The supply end of a mains cable needs a rigid front that guides the outlet's nose, keeps fingers off the live line and neutral pins, and holds them and the earth pin in place.

Depths from the mouth; x and z from its centre.

- Recess to IEC 60320 sheet E: 24 to 24.5 by 16 to 16.6 mm, 17 mm deep, upper corners chamfered.
- Pins: 2 x 4 mm blades at x ±7, z -2 and x 0, z 2. Each has a 4.6 mm collar from 18 to 19.5 mm and a 2.4 mm tail to 24.5 mm. Hold each against 17 N both ways.
- Cores are crimped into the tails, from 21.5 to 24.5 mm, by tools from above and below.
- From 19 mm back, a soft PVC body of 23 x 15 mm surrounds this part. It passes on a 60 N pull and does not bond to it.
- Between poles: 2 mm through air, 2.5 mm over surfaces.
- Self-extinguishing, 70 °C.
- 500,000 a year.

PA6-GF30 V0 is stiff, tough at the rim and self-extinguishing. It is injection moulded round the three pins, which fixes their pitch in the tool.

The recess is 24.5 x 16.6 mm at the mouth and, with 0.6° of draft, 24.1 x 16.2 mm at the floor, so both ends keep to the standard. The wall round it is 1.5 mm.

The pins' collars lie buried, with 1 mm of plastic ahead and 1.5 mm behind. Behind them a carrier, 20.8 x 10.6 mm, has one cell for each crimp. Walls over 2 mm thick part the cells, and stray strands cannot cross.

Six windows, 4 x 3.6 mm, let the crimping tools in, and later the PVC. Two rear lips, 17 mm wide and 0.7 mm high, hook into the soft body: 60 / (2 x 17 x 0.7) = 2.5 MPa. Slides in the mould form windows and lips.

The part in CadQuery (millimetres):

```python
"""Shroud."""

from math import sqrt
import cadquery as cq

CORE_DRAFT = 0.6
POLE_PITCH, EARTH_OFFSET = 14, 4
C13_POLES = {"Line": (POLE_PITCH / 2, -EARTH_OFFSET / 2), "Neutral": (-POLE_PITCH / 2, -EARTH_OFFSET / 2), "Earth": (0, EARTH_OFFSET / 2)}
C14_POLES = {pole: (-x, z) for pole, (x, z) in C13_POLES.items()}
RECESS_W, RECESS_H, RECESS_L, RECESS_CHAMFER, RECESS_R = 24.5, 16.6, 17, 4.7, 2.8
SHROUD_WALL, SHROUD_L, RIM_R = 1.5, 19, 0.5
BOSS_W, BOSS_H, BOSS_END, BOSS_R = 20.8, 10.6, 26, 1.5
CELL_W, CELL_H, CELL_Y, CELL_R = 4.8, 8.7, 21, 0.6  # one cell round each crimp
LIP_W, LIP_H, LIP_L = 17, 0.7, 1.4  # hook into the overmould
KEY_W, KEY_L = 4, 3.6  # windows in the cells, through which the pins are crimped and the PVC inside joins the PVC outside
KEY_Y = CELL_Y + KEY_L / 2
BLADE_T, BLADE_W = 2, 4
PIN_COLLAR_D, PIN_COLLAR_Y, PIN_COLLAR_END = 4.6, 18, 19.5  # moulded into the shroud's floor, which holds it both ways
TAIL_D = 2.4


def across(y):
    """The workplane across an end at y: its x is x, its y is z, and it faces the front."""
    return cq.Workplane("XZ", origin=(0, y, 0))


def keyed(w, h, cut, r, wall=0):
    """The coupler's outline, grown by wall: two chamfers above, two radii below."""
    w, h, cut = w + 2 * wall, h + 2 * wall, cut + (2 - sqrt(2)) * wall
    side = [(w / 2, -h / 2), (w / 2, h / 2 - cut), (w / 2 - cut, h / 2)]
    points = side + [(-x, z) for x, z in side[::-1]]
    return (
        cq.Sketch()
        .polygon(points + points[:1])
        .vertices("not <Y")
        .fillet(r * 0.6 + wall)
        .reset()
        .vertices("<Y")
        .fillet(r + wall)
        .reset()
    )


outside = keyed(RECESS_W, RECESS_H, RECESS_CHAMFER, RECESS_R, SHROUD_WALL)
mouth = keyed(RECESS_W, RECESS_H, RECESS_CHAMFER, RECESS_R)
shroud = (
    across(0)
    .placeSketch(outside)
    .extrude(-SHROUD_L, taper=CORE_DRAFT)
    .cut(across(0).placeSketch(mouth).extrude(-RECESS_L, taper=CORE_DRAFT))
    .faces("<Y")
    .edges()
    .fillet(RIM_R)
)

# pin carrier
boss = cq.Sketch().rect(BOSS_W, BOSS_H).vertices().fillet(BOSS_R).reset()
shroud = shroud.union(across(SHROUD_L).placeSketch(boss).extrude(SHROUD_L - BOSS_END, taper=CORE_DRAFT))
shroud = shroud.union(across(BOSS_END).rect(LIP_W, BOSS_H + 2 * LIP_H).extrude(LIP_L))

cells = (
    cq.Sketch()
    .rarray(POLE_PITCH / 2, 1, 3, 1)
    .rect(CELL_W, CELL_H)
    .reset()
    .vertices()
    .fillet(CELL_R)
    .reset()
)
shroud = shroud.cut(across(CELL_Y).placeSketch(cells).extrude(CELL_Y - BOSS_END, taper=-CORE_DRAFT))

# windows
shroud = shroud.cut(
    cq.Workplane("XY", origin=(0, KEY_Y, 0))
    .rarray(POLE_PITCH / 2, 1, 3, 1)
    .box(KEY_W, KEY_L, BOSS_H)
)

# seats of the pins: blade, collar and tail
poles = list(C14_POLES.values())
shroud = (
    shroud
    .cut(across(PIN_COLLAR_Y).pushPoints(poles).rect(BLADE_T, BLADE_W).extrude(PIN_COLLAR_Y - RECESS_L))
    .cut(across(PIN_COLLAR_END).pushPoints(poles).circle(PIN_COLLAR_D / 2).extrude(PIN_COLLAR_END - PIN_COLLAR_Y))
    .cut(across(CELL_Y).pushPoints(poles).circle(TAIL_D / 2).extrude(CELL_Y - PIN_COLLAR_END))
)

result = shroud
```
